On a tracked robot's front axle, this part drives an outboard track wheel from a gear inside the hull. Stations are in mm from the inner end.

- Bearing 15 x 28 x 7 at 0 to 7, pressed on.
- Gear at 9 to 18, with a hexagonal bore of 17.1 across flats. It slides on from the outer end.
- Plain bushes of 15 mm bore at 18 to 30 and 135 to 150. They sit in a tube that turns separately round this part.
- O-ring of 15 mm bore at 151.
- Wheel at 153.5 to 179, with a hexagonal socket of 13.05. An M6 x 16 screw pulls a 3 mm cap against the wheel's outer face.
- Torque 15 N m, 40 at peak, at 160 rpm.
- Mud and water outboard.
- 120 a year.

The bushes limit the shaft to 15 mm, so it must be strong steel: 42CrMo4, turned between centres and ground. Hexagons carry the torque without a keyway in so thin a shaft. The outer one, 13 mm across flats, sees 40,000/(0.188 x 13³) = 97 MPa at peak.

The inner hexagon, 17 mm, is milled on a 19 mm collar. Two millimetres of that collar stay round and part the bearing from the gear. Outward of the hexagon the shaft measures 14.96 mm, which gives the bushes 0.04 mm of play and lets the gear slide over it.

The shaft ends at 178.5, half a millimetre inside the wheel's face, so the cap clamps the wheel and not the shaft. The M6 thread is 15 mm deep. Nickel plating protects the surface against water.

The model, in build123d:

```python
"""Inner shaft. Z counts outward from the robot's middle plane, and the inner end lies at z = 89."""

import math
from build123d import *

FLIPPER_WHEEL_Y = (242.5, 272)
BULKHEAD_Y = (86, 96)
INNER_GEAR_Y = (98, 107)
SHAFT_D = 15
INNER_HEX = (17, 13)
SCREW = {2.5: (0.45, 2.9, 4.5, 2.5, 2), 3: (0.5, 3.4, 5.5, 3, 2.5), 4: (0.7, 4.5, 7, 4, 3), 5: (0.8, 5.5, 8.5, 5, 4), 6: (1, 6.6, 10, 6, 5), 8: (1.25, 9, 13, 8, 6)}
ORIGIN, CUT = [(0, 0)], Mode.SUBTRACT


def polar(r, angle, centre=(0, 0)):
    return centre[0] + r * math.cos(math.radians(angle)), centre[1] + r * math.sin(math.radians(angle))


def circle_of(pcd, count, start=0, centre=(0, 0)):
    return [polar(pcd / 2, start + 360 * k / count, centre) for k in range(count)]


def spot(point, axis, level):
    a, b = point
    return Vector({"X": (level, a, b), "Y": (a, level, b), "Z": (a, b, level)}[axis[-1]])


def toward(side):
    return spot((0, 0), side, -1 if side[0] == "-" else 1)


def outline(*corners):
    """A face through corners (a, b) or (a, b, radius)."""
    ends = []
    for before, here, after in zip(corners[-1:] + corners[:-1], corners, corners[1:] + corners[:1]):
        p, r = Vector(here[:2]), here[2] if len(here) > 2 else 0
        u, v = (Vector(before[:2]) - p).normalized(), (Vector(after[:2]) - p).normalized()
        half = math.radians(u.get_angle(v)) / 2
        ends.append((p + u * (r / math.tan(half)), p + (u + v).normalized() * (r / math.sin(half) - r), p + v * (r / math.tan(half))) if r else (p, None, p))
    edges = []
    for (start, middle, end), following in zip(ends, ends[1:] + ends[:1]):
        if middle is not None:
            edges.append(Edge.make_three_point_arc(start, middle, end))
        if (following[0] - end).length > 1e-6:
            edges.append(Edge.make_line(end, following[0]))
    face = Face(Wire(edges))
    return face if face.normal_at().Z > 0 else -face


def round_face(d, centre=(0, 0)):
    return Face(Wire.make_circle(d / 2, Plane((*centre, 0))))


def hexagon(flats):
    return outline(*circle_of(flats / math.cos(math.pi / 6), 6))


def prism(faces, low, high, axis="Z", mode=Mode.ADD):
    plane = {"X": Plane.YZ.offset(low), "Y": Plane.XZ.offset(-low), "Z": Plane.XY.offset(low)}[axis]
    extrude([plane * f for shape in (faces if isinstance(faces, list) else [faces]) for f in shape.faces()], high - low, dir=toward(axis), mode=mode)


def section(corners):
    """Half section through corners (diameter, z) or (diameter, z, chamfer)."""
    points = []
    for before, here, after in zip(corners[-1:] + corners[:-1], corners, corners[1:] + corners[:1]):
        p = Vector(here[0] / 2, here[1])
        points += [tuple(p + (Vector(q[0] / 2, q[1]) - p).normalized() * here[2])[:2] for q in (before, after)] if len(here) > 2 else [(p.X, p.Y)]
    return Plane.XZ * outline(*points)


def turned(*corners):
    revolve(section(corners), axis=Axis.Z)


def sink(steps, side, face, points):
    """Holes of steps (diameter, depth), from the face at that level on that side."""
    cutter = Solid.revolve(section(((0, 0), *((d, -depth) for d, depth in steps), (0, -steps[-1][1]))), 360, Axis.Z)
    add([Plane(spot(p, side, face), z_dir=toward(side)) * cutter for p in points], mode=CUT)


def tapped(m, depth, side, face, points):
    pitch = SCREW[m][0]
    sink([(m, 0), (m, depth), (m - pitch, depth), (m - pitch, depth + 2 * pitch)], side, face, points)


def cut_flats(flats, low, high):
    prism(round_face(2 * flats) - hexagon(flats), low, high, mode=CUT)


end = FLIPPER_WHEEL_Y[1] - 4.5
with BuildPart() as shaft:
    turned((0, BULKHEAD_Y[1] - 7), (SHAFT_D, BULKHEAD_Y[1] - 7, 0.5), (SHAFT_D, BULKHEAD_Y[1]), (19, BULKHEAD_Y[1]), (19, INNER_GEAR_Y[1] - 0.2, 0.5),
           (SHAFT_D - 0.04, INNER_GEAR_Y[1] - 0.2), (SHAFT_D - 0.04, end, 0.5), (0, end))
    cut_flats(INNER_HEX[0], INNER_GEAR_Y[0], INNER_GEAR_Y[1])
    cut_flats(INNER_HEX[1], FLIPPER_WHEEL_Y[0], end)
    tapped(6, 15, "+Z", end, ORIGIN)

result = shaft.part
```
